Air that two fans in line have pushed rearward must not flow back beneath them. Their square frames stand 5.8 mm above a flat floor, in a channel 60.6 mm wide; measured from the back of the module's faceplate, the front fan's outlet flange covers 49 to 53 mm and the rear fan's inlet flange 73 to 77 mm, and the space between the flanges is open to the floor. Seven leads, 1.3 mm thick, run lengthwise along this floor and have to stay clear of the blades. Each fan builds up to 400 Pa, the module holds live electronics, the fans are lowered from above and then pushed 20 mm forward into place, and 30,000 sets are built a year.

One soft block can close the channel, floor the open space between the fans and hold the leads down, all at once. I choose flame-retardant foam, cut by a steel-rule die.

The pad is 60.6 mm wide, the full channel, and 28 mm long, from the far edge of one flange to the far edge of the other. So it bears on 4 mm of each frame. Its free thickness is 8 mm. Squeezed to 5.8 mm it is compressed by 28%, enough to press on both faces and close round the leads.

Bands of adhesive at both ends stick it to the fans, not to the floor. It then comes down and slides forward with them, and the front fan's leads can be laid over it while the fans are still upside down on the bench.

The model, in FreeCAD:

```python
"""Air seal. Drawn at its free thickness, across the full channel and from the front fan's outlet flange to the rear fan's inlet flange. y = 0 is the back of the faceplate, and the floor lies at z = 3.2."""

import FreeCAD as App
import Part
from FreeCAD import Vector

T = 1
WIDTH = 62.6
BOTTOM = 2.2
HALF, FLOOR = WIDTH / 2, BOTTOM + T
FAN_DEPTH = 38
FAN_FLANGE = 4
SEAL_T = 8  # foam under both fans, squeezed to 5.8, shuts the way back from outlet to inlet
COVER_START = 14
COVER_END = 112
FAN_OUTLETS = (COVER_START + T + FAN_DEPTH, COVER_END - T)

y0 = FAN_OUTLETS[0] - FAN_FLANGE
y1 = FAN_OUTLETS[1] - FAN_DEPTH + FAN_FLANGE

result = Part.makeBox(2 * (HALF - T), y1 - y0, SEAL_T, Vector(-(HALF - T), y0, FLOOR))
Part.show(result)
```
